Two AAA cells lie side by side in a toy's battery bay, and at one end each needs its own terminal, the same piece serving a plus pip and a minus end, where a coil spring 3.8 mm outside and 3.0 mm inside is soldered on. Measured from the bay's floor, the cell's axis is 5.4 mm up, the door closes at 11.5 mm, and a circuit board that must be soldered to the terminal lies from 3.8 to 5.0 mm below, with a 1.5 mm hole; the terminal stands in a wall slot 10.7 mm wide and 0.5 mm deep, over a floor opening of 3.8 by 1.2 mm. At the plus end, ribs 4.2 mm apart stand 1.1 mm proud of it, and only a pip may make contact. The cells press with about 4 N, the current is 0.3 A at most, and 200,000 are used yearly.

One flat blank can do both jobs, which saves a second die. It is 0.4 mm DC01 steel, stamped and then nickel-plated for contact and solder.

The plate is 10 mm wide and 11.3 mm high, so it slides into the slot from the door's side and ends just under the door. A dimple faces the cell's axis at 5.4 mm. It is 0.6 mm high, 1.8 mm across its top and 3.0 mm at its foot.

At the plus end the dimple stays 0.5 mm behind the ribs' faces, so a pip reaches it and a flat cell end doesn't. At the minus end the same dimple centres the spring, whose bore equals its foot.

A 3.4 mm tag passes through the floor and shoulders on the board. Its last 2.4 mm narrow to a 1.2 mm pin, which stands 1.2 mm through the board for solder. The joint then also keeps the plate from lifting out, with no bend or extra fastener.

The model, in FreeCAD:

```python
"""Cell contact."""

import math

import FreeCAD as App
import Part
from FreeCAD import Vector

BACK_Y = 21.5
CELL_Y = 13.8
CELL_PITCH = 11.4
BAY_FLOOR = 8.4
CONTACT_THICK = 0.4
CONTACT_WIDTH = 10
TAG_WIDTH = 3.4
TAG_PIN = (1.2, 2.4)
DIMPLE_D = 1.8
DIMPLE_HEIGHT = 0.6
SUPPLY_BOARD_AT = (21.2, 4.6)
DOOR_THICK = 1.6
DOOR_Y = BACK_Y - DOOR_THICK
CONTACT_HEIGHT = DOOR_Y - BAY_FLOOR - 0.2


def polygon(points):
    """A face through corners (a, b), or (a, b, radius) where one is rounded."""
    corners = [Vector(p[0], p[1], 0) for p in points]
    bends = []
    for i, point in enumerate(points):
        corner = corners[i]
        if len(point) == 2:
            bends.append([corner])
            continue
        radius = point[2]
        back = (corners[i - 1] - corner).normalize()
        ahead = (corners[(i + 1) % len(corners)] - corner).normalize()
        half = back.getAngle(ahead) / 2
        reach = radius / math.tan(half)
        inward = (back + ahead).normalize()
        bends.append([
            corner + back * reach,
            corner + inward * (radius / math.sin(half) - radius),
            corner + ahead * reach,
        ])
    edges = []
    for bend, following in zip(bends, bends[1:] + bends[:1]):
        if len(bend) == 3:
            edges.append(Part.Arc(*bend).toShape())
        edges.append(Part.LineSegment(bend[-1], following[0]).toShape())
    return Part.Face(Part.Wire(edges))


def contact_corners():
    """A single contact's outline; y = 0 is the edge that stands on the bay's floor. Its tag ends in a pin for the supply board."""
    w, t, p, shoulder = CONTACT_WIDTH / 2, TAG_WIDTH / 2, TAG_PIN[0] / 2, round(SUPPLY_BOARD_AT[1] - BAY_FLOOR, 2)
    half = [(p, round(shoulder - TAG_PIN[1], 2), 0.4), (p, shoulder), (t, shoulder, 0.4), (t, 0), (w, 0, 0.6), (w, CONTACT_HEIGHT, 0.6)]
    return [*half, *((-x, *rest) for x, *rest in half[::-1])]


def dimple_places(count):
    return [((k - (count - 1) / 2) * CELL_PITCH, CELL_Y - BAY_FLOOR) for k in range(count)]


def dimples(shape, count):
    """Embosses a contact toward the cells."""
    def cones(rise):
        return [
            Part.makeCone(DIMPLE_D / 2 + DIMPLE_HEIGHT, DIMPLE_D / 2, DIMPLE_HEIGHT, Vector(x, y, rise))
            for x, y in dimple_places(count)
        ]

    return shape.fuse(cones(CONTACT_THICK)).cut(cones(0)).removeSplitter()


contact = polygon(contact_corners()).extrude(Vector(0, 0, CONTACT_THICK))
contact = dimples(contact, 1)

result = contact
Part.show(result)
```
